A magnetic blasting crawler has a sealed electrical bay, and this is the bay's front wall. Measure from the middle of its lower edge. It stands on a floor plate and fits between side plates 151 mm to each side; a deck plate lies on it at 95 mm. M5 screws reach it through the floor at 66 mm each side, through the deck at 70, and through each side plate at heights 16 and 44, all 5 mm behind its front face. Three M25 x 1.5 cable glands, with 11 mm of thread, enter from the front at height 50, at 96 right, 70 left and 119 left. On its back sit a contactor (M4 holes at 20 and 72 right) and a braking resistor on a heat sink (6 right and 46 left), all at height 64. Outside are wet grit and dust, which must not get in. 60 a year.

The wall carries little, so threads and sealing set its thickness. I use 10 mm 6061-T6 plate. An M5 thread in the edge then has 2.5 mm of metal on each side, and the glands get more than six turns of thread, so they need no nuts inside.

The M4 threads for contactor and resistor must not open a path for water. They are blind: 6.2 mm of thread, with the drill's run-out and point, stops about 1 mm short of the front face. Aluminium also spreads the resistor's heat.

The blank, a little over 302 x 95, is cut by laser. Its edges are then milled, because all four seal against neighbours and have to be straight and square. The side threads are 13 mm deep; on the left, the upper one ends almost 5 mm short of the outer gland's hole.

The part in CadQuery (millimetres):

```python
"""Bulkhead."""

import math
import cadquery as cq

BACK = (0, 1, 0)
UP = (0, 0, 1)
DOWN = (0, 0, -1)
SIDES = (1, -1)
PITCH = {3: 0.5, 4: 0.7, 5: 0.8, 6: 1, 8: 1.25, 16: 1.5, 20: 1.5, 25: 1.5}
DRILL_POINT = 140


def paired(points):
    """The points, and their mirror images on the left."""
    return [(side * p[0], *p[1:]) for side in SIDES for p in points]


CASTOR_H = 108  # total height, floor to plate top
INNER_X = 151
PLATE_TOP = 225
SUB_DECK_T = 12
SUB_DECK_Z = PLATE_TOP - SUB_DECK_T
FLOOR_Z = CASTOR_H
FLOOR_T = 10
BULKHEAD_Y = 258
BULKHEAD_T = 10
FLOOR_TOP = FLOOR_Z + FLOOR_T
WALL_SCREW_Z = (134, 162)
WALL_FOOT_X = 66
WALL_HEADS = paired([(70, BULKHEAD_Y + BULKHEAD_T / 2)])
GLAND_M = 25
GLAND_X, GLAND_Z = (96, -70, -119), 168  # in the bulkhead; each axis has over 31 free all round for a spanner, which comes from below
CONTACTOR_X = 46
RESISTOR_X = -20
UNIT_Z = 182
UNIT_SCREW_PITCH = 52


def tap(body, points, way, m, depth):
    """Blind threads, drilled three pitches deeper."""
    core, drilled = (m - PITCH[m]) / 2, depth + 3 * PITCH[m]
    point = core / math.tan(math.radians(DRILL_POINT / 2))
    hole = (
        cq.Workplane("XZ")
        .polyline([(0, 0), (m / 2, 0), (m / 2, -depth), (core, -depth), (core, -drilled), (0, -drilled - point)])
        .close()
        .revolve(360, (0, 0, 0), (0, 1, 0))
        .val()
    )
    for p in points:
        body = body.cut(hole.moved(cq.Location(cq.Plane(origin=p, normal=way))))
    return body


def both(size):
    return -size / 2, size / 2


def bay_wall(thickness, top):
    """A wall that stands on the floor between the side plates; y = 0 is its front."""
    wall = cq.Workplane("XY").box(2 * INNER_X, thickness, top - FLOOR_TOP, centered=(True, False, False))
    wall = tap(wall, paired([(WALL_FOOT_X, thickness / 2, 0)]), DOWN, 5, 12)
    for side in SIDES:
        wall = tap(wall, [(side * INNER_X, thickness / 2, z - FLOOR_TOP) for z in WALL_SCREW_Z], (side, 0, 0), 5, 13)
    return wall


UNIT_SCREWS = [(unit + x, UNIT_Z) for unit in (CONTACTOR_X, RESISTOR_X) for x in both(UNIT_SCREW_PITCH)]


def make_bulkhead():
    wall = bay_wall(BULKHEAD_T, SUB_DECK_Z)
    wall = tap(wall, [(x, y - BULKHEAD_Y, SUB_DECK_Z - FLOOR_TOP) for x, y in WALL_HEADS], UP, 5, 12)
    glands = (
        cq.Workplane("XZ")
        .pushPoints([(x, GLAND_Z - FLOOR_TOP) for x in GLAND_X])
        .circle(GLAND_M / 2)
        .extrude(-BULKHEAD_T)
    )
    wall = wall.cut(glands)  # M25 x 1.5 glands
    return tap(wall, [(x, BULKHEAD_T, z - FLOOR_TOP) for x, z in UNIT_SCREWS], BACK, 4, 6.2)


result = make_bulkhead()
```
